- 3500 a year are needed, seven in each 460 V transformer. Each joins one site cable to the transformer's own leads.
- Datum: the centre of the site cable's ring lug, which takes an M6 bolt. Heights are measured upward from it.
- The part lies on the front of a flat laminate board whose lower edge is at 18 mm. The board has two 4.3 mm holes in line above the datum, at 29 and 43 mm.
- The leads' M5 ring lugs, up to 12 mm wide and sometimes two stacked, are clamped at 60 mm. The board has no hole behind them. Their nut is tightened to 3 N·m.
- Room: 26 mm wide, and up to 89 mm above the datum.
- Current: 9.4 A continuous, about 400 A briefly in a fault.
- A hand may pull the cable outward with 100 N.
- Dry indoor air, up to 40 °C.

A hand on the cable loads this part harder than the current does. At the M6 hole the copper section is 13.4 × 4 = 54 mm², so 9.4 A is only 0.18 A/mm².

The pull bends the strip about its lower rivet, where a 4.3 mm hole leaves 15.7 mm of the 20 mm width. The stress is 100 × 29 / (15.7 × 4² / 6) ≈ 69 MPa. At 2 mm thick it would be about 280 MPa, and half-hard copper yields at roughly 200 MPa. The 4 mm strip keeps a margin of nearly three.

It is a flat blank, 82 mm long, laser-cut from half-hard ETP copper and tinned to keep the contact faces from oxidising. The smallest hole is still wider than the sheet is thick, which suits the laser.

Two rivets, 14 mm apart, stop it turning: 3 N·m / 14 mm ≈ 210 N on each. The 5 mm hole near the top takes a pressed-in M5 stud, flush at the back. The board needs no recess there, and the nut squeezes only metal, with no laminate in the joint to creep.

The part in build123d (millimetres):

```python
"""Terminal."""

from build123d import *

CORNER_R = 2  # on sheet corners that a hand can meet
M6_HOLE = 6.6
LEAD_STUD = 5
TERMINAL_W = 20
TERMINAL_L = 82
TERMINAL_T = 4
LUG_Z, LUG_EDGE, TERMINAL_RIVETS, RIVET_HOLE = 132, 12, (29, 43), 4.3  # rivets above the M6 lug hole
LEAD_Z = 192
ON_EDGE = (Align.CENTER, Align.MIN)

with BuildPart() as terminal:
    with BuildSketch():
        with Locations((0, -LUG_EDGE)):
            RectangleRounded(TERMINAL_W, TERMINAL_L, CORNER_R, align=ON_EDGE)
        Circle(M6_HOLE / 2, mode=Mode.SUBTRACT)
        with Locations([(0, y) for y in TERMINAL_RIVETS]):
            Circle(RIVET_HOLE / 2, mode=Mode.SUBTRACT)
        with Locations((0, LEAD_Z - LUG_Z)):
            Circle(LEAD_STUD / 2, mode=Mode.SUBTRACT)
    extrude(amount=TERMINAL_T)

result = terminal.part
```
